Two half drums close off the moving cable loop round the neck of a robot's base, and this is the half on the near side. Heights count from the underside of the base, angles from the front round the near side. The drum stands on a ledge at 39 mm and lies against a rim and a hoop of 211.5 mm radius. These have M5 threads at 49 mm height (20°, 80°, 140°) and at 355 mm (8°, 89°, 150°). Inside, the loop slides on a plastic guide, 8 mm thick and 211 mm in outside radius, which the drum keeps in place. The robot's column turns above, its underside at 398 mm. A stop lug on it sweeps over the drum's edge at 395.5 mm, and its nose hangs down outside the drum to 368 mm, 218 mm from the axis. At the rear a fixed stop rail begins 214 mm from the axis, and a connector housing, 105 mm to the side and 272 mm high, reaches in from about 150° on. It must come off for cable work. Yearly need: 300.

The tight spot is the rail. From 211.5 mm to 214 mm there is 2.5 mm for sheet and air, so I take 1.5 mm DC01 and keep 1 mm clear; 2 mm sheet would leave half that. It only guards cables and backs their guide, which is 8 mm thick itself, and it is held at six points, so thin sheet will do.

The blank is laser-cut flat with all its holes, then rolled to 211.5 mm inside radius. Rolling never hits the radius exactly, so the holes are 6.6 mm for M5 screws.

The top edge ends at 394 mm, 4 mm under the turning column and 1.5 mm under its stop lug, whose nose passes 5 mm outside the sheet. On the near side that nose would catch the top 26 mm of this half as it is pulled off, so for cable work the column is first turned until the lug stands over the far half. From 149° to the rear the sheet is cut away up to 274 mm, which clears the housing by about 4 mm at its side and 2 mm above. Each end stops 0.15° short of the joint, about half a millimetre, so the two halves don't jam when they are pushed together.

The model, in build123d:

```python
"""Near drum half."""

import math
from collections import namedtuple
from build123d import *

PX = (1, 0, 0)
PY = (0, 1, 0)
PZ = (0, 0, 1)
Flat = namedtuple("Flat", "name way level corners rise")  # all that stands up to rise over the floor is milled away
Bore = namedtuple("Bore", "name way level centre steps")  # steps of (diameter, depth), with a lead-in chamfer
Holes = namedtuple("Holes", "name way level points d depth kind sink fine", defaults=("drill", None, None))  # drill, ream, ream blind, tap or tap through; fine: a fine pitch
PITCH = {3: 0.5, 4: 0.7, 5: 0.8, 6: 1, 8: 1.25, 10: 1.5, 12: 1.75, 16: 2, 20: 2.5}
CLEAR = {3: 3.4, 4: 4.5, 5: 5.5, 6: 6.6, 8: 9, 10: 11, 12: 13.5, 16: 17.5, 20: 24}
LEAD_IN = 0.5


def polar(r, angle, centre=(0, 0)):
    return centre[0] + r * math.cos(math.radians(angle)), centre[1] + r * math.sin(math.radians(angle))


def sleeve(bore, outside, z0, z1, edge=0):
    return [(bore / 2, z0, -edge * bool(bore)), (outside / 2, z0, -edge), (outside / 2, z1, -edge), (bore / 2, z1, -edge * bool(bore))]


def spot(way, level, u=0, v=0):
    point = [u, v]
    point.insert([abs(c) for c in way].index(1), level)
    return Vector(*point)


def facing(way, level, u=0, v=0):
    """A place on a face, with z along way."""
    return Location(Plane(spot(way, level, u, v), x_dir=PY if way[0] else PX, z_dir=way))


def pitch_of(holes):
    return holes.fine or PITCH.get(holes.d)


FLOOR = Location()
DRUM_R = 211.5
DRUM_T = 1.5
DRUM_Z = (39, 394)
POST_TOP = 270
DRUM_LOW, DRUM_HIGH = (49, (-20, 20, -80, 80, -140, 140)), (355, (-8, 8, -89, 89, -150, 134))  # height and angles of the screws
DRUM_SCREWS = [(a, z) for z, angles in (DRUM_LOW, DRUM_HIGH) for a in angles]
BOX_T = 2
BOX_TOP = POST_TOP + BOX_T


def outline(way, level, corners):
    """A flat face. A list holds corners (u, v, fillet), or one circle; a tuple holds circles on a line, or in a closed round, which the face wraps."""
    at = lambda p: spot(way, level, p.X, p.Y)
    if len(corners) == 1:
        return Face(Wire.make_circle(corners[0][2], Plane(facing(way, level, *corners[0][:2]))))
    if isinstance(corners, tuple):
        circles, turns = list(corners[:-1] if corners[0] == corners[-1] else corners + corners[-2:0:-1]), []
        leave = [math.atan2(b[1] - a[1], b[0] - a[0]) - math.acos((a[2] - b[2]) / math.dist(a[:2], b[:2])) for a, b in zip(circles, circles[1:] + circles[:1])]
        for k, (u, v, r) in enumerate(circles):
            sweep = (leave[k] - leave[k - 1]) % math.tau
            turns.append([Vector(*polar(r, math.degrees(leave[k - 1] + f * sweep), (u, v))) for f in (0, 0.5, 1)])
    else:
        points, turns = [Vector(*c[:2]) for c in corners], []
        for k, p in enumerate(points):
            r = corners[k][2] if len(corners[k]) > 2 else 0
            a, b = (points[k - 1] - p).normalized(), (points[(k + 1) % len(points)] - p).normalized()
            half = math.radians(a.get_angle(b)) / 2
            if r > 0:
                turns.append([p + a * (r / math.tan(half)), p + (a + b).normalized() * (r / math.sin(half) - r), p + b * (r / math.tan(half))])
            else:
                turns.append([p - a * r, p - b * r] if r else [p])  # a negative fillet is a chamfer
    edges = []
    for turn, following in zip(turns, turns[1:] + turns[:1]):
        if len(turn) > 1:
            edges.append((Edge.make_three_point_arc if len(turn) == 3 else Edge.make_line)(*map(at, turn)))
        if (following[0] - turn[-1]).length > 1e-6:
            edges.append(Edge.make_line(at(turn[-1]), at(following[0])))
    face = Face(Wire(edges))
    return face if face.normal_at().dot(Vector(way)) > 0 else -face


def prism(way, start, end, corners, taper=0, mode=Mode.ADD):
    """An outline extruded from the coordinate start to end, narrowing by taper degrees."""
    toward = tuple(abs(c) * (1 if end > start else -1) for c in way)
    return extrude(outline(toward, start, corners), abs(end - start), dir=toward, taper=taper, mode=mode)


def turned(profile, at=FLOOR, mode=Mode.ADD):
    """A profile of (radius, z, fillet) revolved about the z axis of at."""
    return revolve(at * outline(PY, 0, profile), Axis(at), mode=mode)


def hole_profile(holes):
    r, depth = holes.d / 2, holes.depth
    mouth = [(holes.sink[0] / 2, 0), (holes.sink[0] / 2, -holes.sink[1]), (r, -holes.sink[1])] if holes.sink else [(r, 0)]
    if holes.kind not in ("tap", "ream blind"):
        return [(0, 0), *mouth, (r, -depth), (0, -depth)]
    core, drilled = (r - pitch_of(holes) / 2, depth + 3 * pitch_of(holes)) if holes.kind == "tap" else (r, depth + 2)
    return [(0, 0), *mouth, *[(r, -depth), (core, -depth)] * (core < r), (core, -drilled), (0, -drilled - core * math.tan(math.radians(20)))]


def bore_profile(bore):
    profile, top = [(0, 0)], 0
    for d, depth in bore.steps:
        profile += [(d / 2 + LEAD_IN, -top), (d / 2, -top - LEAD_IN), (d / 2, -depth)] if top < 30 else [(d / 2, -top), (d / 2, -depth)]
        top = depth
    return [*profile, (0, -top)]


def machine(cuts):
    """Takes flats, bores and holes out of the piece in hand."""
    for cut in cuts:
        slant, cut = cut if len(cut) == 2 else (FLOOR, cut)
        if isinstance(cut, Flat):
            prism(cut.way, cut.level, cut.level + sum(cut.way) * cut.rise, cut.corners, mode=Mode.SUBTRACT)
        elif isinstance(cut, Bore):
            turned(bore_profile(cut), facing(cut.way, cut.level, *cut.centre), Mode.SUBTRACT)
        else:
            hole = turned(hole_profile(cut), mode=Mode.PRIVATE)
            add([slant * facing(cut.way, cut.level, *p) * hole for p in cut.points], mode=Mode.SUBTRACT)


DRUM_GAP = 0.15
DRUM_NOTCH = (149, BOX_TOP + 2)
side = -1

with BuildPart() as p:
    turned(sleeve(2 * DRUM_R, 2 * (DRUM_R + DRUM_T), *DRUM_Z))
    prism(PZ, *DRUM_Z, [(0, 0), *[polar(400, side * a) for a in (DRUM_GAP, 90, 180 - DRUM_GAP)]], mode=Mode.INTERSECT)
    prism(PZ, 0, DRUM_NOTCH[1], [(0, 0), polar(300, side * DRUM_NOTCH[0]), (-300, 0)], mode=Mode.SUBTRACT)
    machine([(Rot(0, 0, a), Holes("screw", PX, DRUM_R + 3, [(0, z)], CLEAR[6], 6)) for a, z in DRUM_SCREWS if a * side > 0])

result = p.part
```
